Propeller blades on a drone swing on upright 10 mm pivot screws, 90° each way, so that they can be stowed by hand. Each carbon blade root is 48 mm wide and 10 mm thick, and sits between two anodised aluminium plates 12.4 mm apart. This part fills the gap on one side of the root, so two go on each pivot. The pivot screw's shoulder is 25 mm long, 0.4 mm less than the 25.4 mm over both plates, so its lock nut can draw them together on the washers. It must let the blade turn smoothly, yet hold it by friction wherever it is left. In flight the blade's lift, up to about 200 N, tries to rock the root between the plates. Stop posts leave a free radius of 27 mm round the pivot. Rain and spray reach it. A drone takes 32, which makes 1920 a year.

Two washers share 12.4 − 10 = 2.4 mm, so each is 1.2 mm thick. Carbon rubbing on anodised aluminium would wear both, so the washer has to be the soft partner. Acetal slides evenly without grease and takes up hardly any water. Nylon would swell in the wet and change the friction.

The outside diameter is the free choice. I make it 44 mm, nearly as wide as the blade root, because a wide washer lowers the pressure at its edge when lift rocks the root. It also gives the friction a long lever, so a light clamping force holds the blade. It stays within the root's 48 mm and clear of the posts.

The 10.3 mm bore turns freely on the screw. The shape is a flat ring, cut by laser from sheet of the right thickness, so no face needs machining.

CAD program (FreeCAD, mm):

```python
"""Blade washer."""

import FreeCAD as App
import Part
from FreeCAD import Vector

PIVOT_D = 10
WASHER_T = 1.2
WASHER_D = 44

bore = PIVOT_D + 0.3
d = WASHER_D
height = WASHER_T

washer = Part.makeCylinder(d / 2, height)
result = washer.cut(Part.makeCylinder(bore / 2, height + 2, Vector(0, 0, -1)))
Part.show(result)
```
